- Last pinion on the upright drive shaft of a walking toy; it turns a crown wheel on the crankshaft below.
- Heights are above the crankshaft's axis.
- Crown wheel: 24 teeth, module 0.7, between heights 8 and 9.4 mm, with tips 2.45 mm from the pinion's axis. Ratio 3:1.
- Drive shaft: 2 mm steel, ending at height 7.2 mm and knurled to 2.1 mm across from height 8.2 to 16.5 mm. A 2.5 mm shoulder faces down at 17.5 mm.
- A plastic neck with a 7.75 mm bore, from height 10.1 to 17.2 mm, steadies the shaft's lower end through this part.
- The pinion is pressed on first; shaft and pinion are then lowered through the neck together.
- 143 rpm, and up to 0.05 N·m when the clutch slips.
- Indoor use, greased; 200,000 needed yearly.

Going in through the neck rules the shape: no tooth may be larger than the 7.75 mm bore. Three to one on 24 teeth gives 8 teeth. I shift them outward by half a module, because so few would otherwise be undercut, and their tip circle comes to 7.56 mm. They are 3 mm long and cover the crown teeth with room at both ends.

Above them the pinion becomes its own bearing, a hub 7.6 mm across and 8.3 mm long that runs in the neck with 0.15 mm of play at its foot; its draft opens this to 0.27 mm at the top of the bore. It also leaves 2.8 mm of acetal round most of the knurl, so the press fit has something to hold.

The bore is 1.98 mm. A shallow recess in the top lets the shaft's shoulder seat inside the hub and fix the height. At 0.05 N·m the teeth push with 0.05/0.0028 = 18 N. Acetal takes that: even at a tooth's tip, where it is 13 N on a lever of 1.6 mm, the root, 1.1 mm thick and 3 mm long, bends at 6 × 13 × 1.6/(3 × 1.1²) = 34 MPa, about half of acetal's strength. The gate is on the hub's end face, away from the flanks.

CAD program (CadQuery, mm):

```python
"""Drive pinion. Its hub runs in the plastic neck. z = 0 is where teeth and hub meet, 10.2 mm above the crankshaft's axis."""

from math import acos, cos, degrees, pi, radians, sin, tan
import cadquery as cq


def polar(radius, angle):
    return radius * cos(radians(angle)), radius * sin(radians(angle))


PIN_D = 2
CROWN_MODULE = 0.7
PINION = 8
SHIFT, LONG_TIP = 0.5, 0.4  # in modules; the contact ratio is 1.3, and over 1.1 with the bearings' play taken up
KNURL_PRESS = 0.02
DRIVE_HUB_D = 7.6
DRIVE_PINION_L = 11.3


def turned(profile):
    """A shape turned about z from an outline of (radius, z)."""
    return cq.Workplane("XZ").polyline(profile).close().revolve(360, (0, 0), (0, 1))


def teeth(count, module):
    """An involute outline of 20 degrees, with a tooth on +x. A pinion's teeth are shifted out."""
    pitch, base = module * count / 2, module * count / 2 * cos(radians(20))
    root, tip = pitch - module * (1.25 - LONG_TIP), pitch + module * (1 + LONG_TIP)
    thick = pi / 2 + 2 * SHIFT * tan(radians(20))
    low = max(root, base)

    def roll(r):
        return tan(acos(base / r)) - acos(base / r)

    def at(r, side, k):
        half = degrees(thick / count + roll(pitch) - roll(max(r, base)))
        return polar(r, 360 * k / count + side * half)

    outline = cq.Workplane("XY").moveTo(*at(root, -1, 0))
    for k in range(count):
        if k > 0:
            outline = outline.lineTo(*at(root, -1, k))
        outline = (
            outline.lineTo(*at(low, -1, k))
            .threePointArc(at((low + tip) / 2, -1, k), at(tip, -1, k))
            .lineTo(*at(tip, 1, k))
            .threePointArc(at((low + tip) / 2, 1, k), at(low, 1, k))
            .lineTo(*at(root, 1, k))
        )
    return outline.close()


def bore(d, start, end, lead=0.2):
    """A hole's shape along z, with a lead-in at its end."""
    return turned([(0, start), (d / 2, start), (d / 2, end - lead), (d / 2 + lead, end), (0, end)])


r = DRIVE_HUB_D / 2
hub = turned([
    (0, 0),
    (r, 0),
    (r - 0.07, DRIVE_PINION_L - 3),
    (r - 1.3, DRIVE_PINION_L - 3),
    (r - 1.4, DRIVE_PINION_L - 4),
    (0, DRIVE_PINION_L - 4),
])
pinion = (
    teeth(PINION, CROWN_MODULE)
    .extrude(-3)
    .union(hub)
    .cut(bore(PIN_D - KNURL_PRESS, -3, DRIVE_PINION_L - 4, 0.1))
)

result = pinion
```
